Keep water and dust out of a tool drawer at the front of an outdoor robot. The seal sits on the back of the drawer's front plate and meets the hull when the drawer shuts; the gap left then is 2 mm.

From the centre plane and the floor, the front plate spans ±120 mm and heights 125 to 234, with 13 mm corner radii. The drawer's body is attached behind it, across ±102.3 mm and heights 142 to 205.

What you seal against is narrow. At the sides and bottom it is the bare edge of 5 mm sheet, flush with the plate's outline. Along the top it is a flat plate from height 208 upward. A 10.2 mm hole for the drawer's lead screw goes through that plate on the centre plane, at height 220, and must be sealed too.

The drawer opens many times a day under a small motor, which pushes with 150 N, and with 300 N at its peak. One per robot, twelve a year.

A motor-driven drawer with a narrow landing calls for something soft, so this is closed-cell foam, 3 mm thick. The 2 mm gap squeezes it by a third. That presses about 7,800 mm² of foam, three quarters of it along the top, so a common foam that takes 0.05 N/mm² would need 390 N and stall the motor. Order an extra-soft grade that takes at most 0.025 N/mm² at this squeeze: 195 N, which the motor's peak covers as the drawer shuts. It is glued to the drawer's front, where it moves clear of the opening.

The outline repeats the front plate, corners included. The opening clears the drawer's body by 4 mm all round, which leaves a band 13.7 mm wide at the sides, 13 mm at the bottom and 25 mm at the top. The 5 mm sheet edges therefore land wholly on foam, and still keep 3 mm of it if the drawer shuts 2 mm off. The top band also covers the lead screw's hole, with 5.9 mm of foam below it and 8.9 mm above.

The ring is one piece, so there are no joints at the corners to leak. Laser cutting makes it straight from sheet, and a dozen a year would not repay a cutting die.

The model, in build123d:

```python
"""Drawer gasket."""

from build123d import *

DECK_FRONT = 700
GASKET_T = 3
FOAM_SET = 2
HULL_X = 120
HULL_Z = 125
HULL_T = 5
HULL_BEND = 8
INNER_X = HULL_X - HULL_T
DRAWER_Y = (-10, DECK_FRONT + FOAM_SET)
DRAWER_Z = (142, 205)
RUNNER = (12.7, 700, 45)
DRAWER_X = INNER_X - RUNNER[0]
SPINDLE_Z = 220
ADD, CUT = Mode.ADD, Mode.SUBTRACT


def facing(y):
    """Sketch plane with (x, z); its normal is -y."""
    return Plane.XZ.offset(-y)


def outline(points):
    """A polygon; a third number rounds that corner, or chamfers it if it is negative."""
    with BuildSketch(mode=Mode.PRIVATE) as sketch:
        flat = [p[:2] for p in points]
        area = sum(a[0] * b[1] - a[1] * b[0] for a, b in zip(flat, flat[1:] + flat[:1]))
        Polygon(*(flat if area > 0 else flat[::-1]), align=None)
        for u, v, size in (p for p in points if len(p) > 2 and p[2]):
            corner = sketch.vertices().sort_by_distance((u, v, 0))[0]
            fillet(corner, size) if size > 0 else chamfer(corner, -size)
    return sketch.sketch


def panel(u0, u1, v0, v1, r=0):
    return outline([(u0, v0, r), (u1, v0, r), (u1, v1, r), (u0, v1, r)])


def prism(plane, sketch, amount, mode=ADD):
    extrude(plane * sketch, amount, dir=plane.z_dir, mode=mode)


def drawer_face():
    return panel(-HULL_X, HULL_X, HULL_Z, SPINDLE_Z + 14, HULL_BEND + HULL_T)


with BuildPart() as gasket:
    prism(facing(DRAWER_Y[1]), drawer_face(), GASKET_T)
    prism(facing(DRAWER_Y[1]), panel(-DRAWER_X - 4, DRAWER_X + 4, DRAWER_Z[0] - 4, DRAWER_Z[1] + 4, 4), GASKET_T, CUT)

result = gasket.part
```
